Cameras look out of each end of a warehouse robot through this pane, which should hide them from view and keep dust out. The opening in the plastic shell is 178 × 58 mm. Measured from its centre, the lenses are at (±75, −14) and (0, 15). Six screws with 4 mm shoulders pass the pane at (±50, ±37) and (±99, 0). A foam gasket lies in front and a steel frame behind, both 212 × 86 mm, with 4 mm between shell and frame, of which the squeezed gasket takes 1. The robot may stand in a cold van and then in a warm hall, a change of 40 °C. Two go into each robot, so 200 a year.

Smoked acrylic hides the cameras and still lets them see, and a flat 3 mm sheet fills the space behind the gasket. A laser cuts it with clean edges and needs no tool.

Acrylic cracks when it is clamped hard at a hole or can't move. Over 40 °C it grows about 0.23 mm more than the steel frame between the centre and the end screws. So the pane has no screw holes: six open notches, 5 mm wide, pass the 4 mm shoulders with 0.5 mm to spare all round. The shoulders stop on the steel frame, and only the gasket's light pressure holds the pane.

It overlaps the opening by 17 mm at the ends and 14 mm above and below. The notches end at least 5.5 mm outside the opening, so the gasket still seals inside them.

The model, in CadQuery:

```python
"""End window."""

import math
import cadquery as cq

END_WINDOW = (178, 58)
PANE_T = 3
PANE_LAP = (17, 14)
SHOULDER_D = 4
SIDES = (-1, 1)


def grid(w, h, at=(0, 0)):
    """The four corners of a hole pattern."""
    return [(at[0] + sx * w / 2, at[1] + sy * h / 2) for sx in SIDES for sy in SIDES]


def window_screws(size):
    return [*grid(100, size[1] + 16), *((s * (size[0] / 2 + 10), 0) for s in SIDES)]


size = END_WINDOW

screws, notch = window_screws(size), (max(PANE_LAP), SHOULDER_D + 1)
out = (notch[0] - notch[1]) / 2
sheet = (
    cq.Workplane("XY")
    .rect(*[a + 2 * lap for a, lap in zip(size, PANE_LAP)])
    .extrude(-PANE_T)
    .edges("|Z")
    .fillet(6)
    .pushPoints([(x, y + math.copysign(out, y)) for x, y in screws if y])
    .slot2D(*notch, angle=90)
    .cutBlind(-PANE_T)
    .pushPoints([(x + math.copysign(out, x), y) for x, y in screws if not y])
    .slot2D(*notch)
    .cutBlind(-PANE_T)
)

result = sheet
```
